A small air cylinder, 16 mm in bore, needs its outer end closed so that it can be opened again for new seals. Measured from the floor of the cylinder's mouth:

- The mouth is 18 mm wide and 3 mm deep. A groove in its wall, 19 mm across and 1.1 mm wide, begins 0.8 mm above the floor.
- A cone, at 30° to the axis, leads from the floor into the bore. It narrows from 16.8 to 16 mm within 0.7 mm.
- The piston's face comes to 3 mm below the floor at the end of its stroke.
- The seal is a 14 × 1 mm O-ring.

Pressure is 6 bar, in dry air. Nothing may stand out of the mouth. Plan on 400 a year.

Six bar on a 16 mm bore pushes outward with 201 mm² × 0.6 MPa = 121 N. An 18 × 1 circlip in the mouth's groove holds that easily and comes out with pliers, so the cap needs no thread. The cap itself has nothing to grip: take the circlip out with the air off, then let low air pressure push the cap out into a cloth held over the mouth.

It is a round plug, turned from 7075-T6 bar and hard anodised. The 17.9 mm flange rests on the mouth's floor and is 0.8 mm thick, so its top is level with the groove's lower edge.

The spigot is 15.9 mm in diameter and 2.7 mm long, which leaves 0.3 mm to the piston. Its groove is 14.4 mm across: the O-ring is stretched slightly, and its 1 mm cord is squeezed to 0.8 mm in the bore. Both ends have a 0.2 mm chamfer.

The model, in CadQuery:

```python
"""End cap."""

import cadquery as cq

GLAND_W = 1.3
SPIGOT_D = 15.9
END_CAP_D, END_CAP_T, END_SPIGOT_L, END_CAP_GROOVE_D, END_CAP_LAND, END_CAP_EDGE = 17.9, 0.8, 2.7, 14.4, 0.6, 0.2

spigot = cq.Workplane("XY").circle(SPIGOT_D / 2).extrude(-END_SPIGOT_L)
groove = (
    cq.Workplane("XZ")
    .moveTo(END_CAP_GROOVE_D / 2, END_CAP_LAND - END_SPIGOT_L)
    .rect(GLAND_W, GLAND_W, centered=False)
    .revolve(360, (0, 0), (0, 1))
)
cap = (
    cq.Workplane("XY")
    .circle(END_CAP_D / 2)
    .extrude(END_CAP_T)
    .union(spigot)
    .faces("<Z or >Z")
    .edges()
    .chamfer(END_CAP_EDGE)
    .cut(groove)
)

result = cap
```
